- Twists two strings with a gearmotor's shaft; as they wind up, they shorten and pull a robotic hand's fingers.
- Datum: the gearmotor's front face. D-shaft 3 mm in diameter, flat 1 mm from the axis, ending at 9.3 mm. Its gearbox must carry no axial load.
- Screw heads reach 2.9 mm from the face.
- A thrust ball bearing's washer faces the motor at 9.3 mm: bore 7 mm, 1.3 mm thick.
- The strings are the two halves of one 0.35 mm braided line. They leave away from the motor, through the bearing.
- Loads: 119 N along the axis, 38 N mm of torque, 1,000 rpm, some 20 turns each way.
- Room: 11 mm across, from the screw heads to the bearing.
- 20 a year.

The shaft may give torque but take no thrust, so this piece has to slide on it. I print it in PA12 with the D-bore under size, then push a hand broach through. That leaves 0.05 mm a side: free along the shaft, too tight across the flat to slip round. The bore goes right through so that the broach can pass.

The body is an octagon 9.4 mm across flats and 6 mm long. Its front shoulder bears on the washer with about 35 mm², so 119 N makes 3.4 MPa. A 6.85 mm spigot centres it in the washer's bore.

The line needs no knot here. It passes out through two 1.1 mm holes, 5.8 mm apart, and its loop lies in a 0.5 mm ring groove on the motor's side, clear of shaft and screws. The spigot is notched in line with the holes. Their mouths are polished round, because the loaded line bends there.

CAD program (CadQuery, mm):

```python
"""Connector. The octagonal string anchor. One line is looped through both holes and lies in the ring groove behind them, clear of the shaft. Its D-bore goes
right through and is broached, so that it floats on the gearmotor's shaft and bears on the thrust bearing: the shaft gives torque only.
Z = 0 is its end on the motor's side, 3.3 mm in front of the gearmotor's face; Z points away from the motor."""

import math

import cadquery as cq

GLUE_PLAY = 0.15
SHAFT_D = 3
SHAFT_FLAT = 1
CONNECTOR_ACROSS, CONNECTOR_LONG, SPIGOT_LONG, STRING_PITCH, STRING_HOLE, GROOVE_DEEP = 9.4, 6, 1.5, 5.8, 1.1, 0.5
BROACH_PLAY = 0.05  # a side: the connector's D-bore slides on the shaft, and stays 0.4 too narrow across its flat for the shaft to turn in it
BEARING_BORE = 7


def d_shape(play):
    """The gearmotor's D-shaft, with its flat toward +Y."""
    radius, flat = SHAFT_D / 2 + play, SHAFT_FLAT + play
    half = math.sqrt(radius**2 - flat**2)
    return cq.Workplane("XY").moveTo(half, flat).threePointArc((0, -radius), (-half, flat)).close()


top, web = CONNECTOR_LONG + SPIGOT_LONG, STRING_PITCH - STRING_HOLE

square = cq.Workplane("XY").rect(CONNECTOR_ACROSS, CONNECTOR_ACROSS).extrude(CONNECTOR_LONG)
string_holes = (
    cq.Workplane("XY")
    .rarray(STRING_PITCH, 1, 2, 1)
    .circle(STRING_HOLE / 2)
    .extrude(CONNECTOR_LONG)
)
body = square.intersect(square.rotate((0, 0, 0), (0, 0, 1), 45)).cut(string_holes)

string_slots = (
    cq.Workplane("XY", origin=(0, 0, CONNECTOR_LONG))
    .rarray(2 * STRING_PITCH, 1, 2, 1)
    .slot2D(STRING_PITCH + STRING_HOLE, STRING_HOLE)
    .extrude(SPIGOT_LONG)
)
spigot = (
    cq.Workplane("XY", origin=(0, 0, CONNECTOR_LONG))
    .circle((BEARING_BORE - GLUE_PLAY) / 2)
    .extrude(SPIGOT_LONG)
    .cut(string_slots)
    .faces(">Z")
    .edges()
    .chamfer(0.3)
)

groove = (
    cq.Workplane("XY")
    .circle((STRING_PITCH + STRING_HOLE) / 2 + 0.2)
    .circle(web / 2 - 0.05)
    .extrude(GROOVE_DEEP)
)
bore = d_shape(BROACH_PLAY).extrude(top)

connector = (
    body.union(spigot, clean=False)
    .cut(groove, clean=False)
    .cut(bore, clean=False)
    .edges(cq.selectors.BoxSelector((-2, -2, -0.1), (2, 2, 0.1), boundingbox=True))
    .chamfer(0.3)
)

result = connector
```
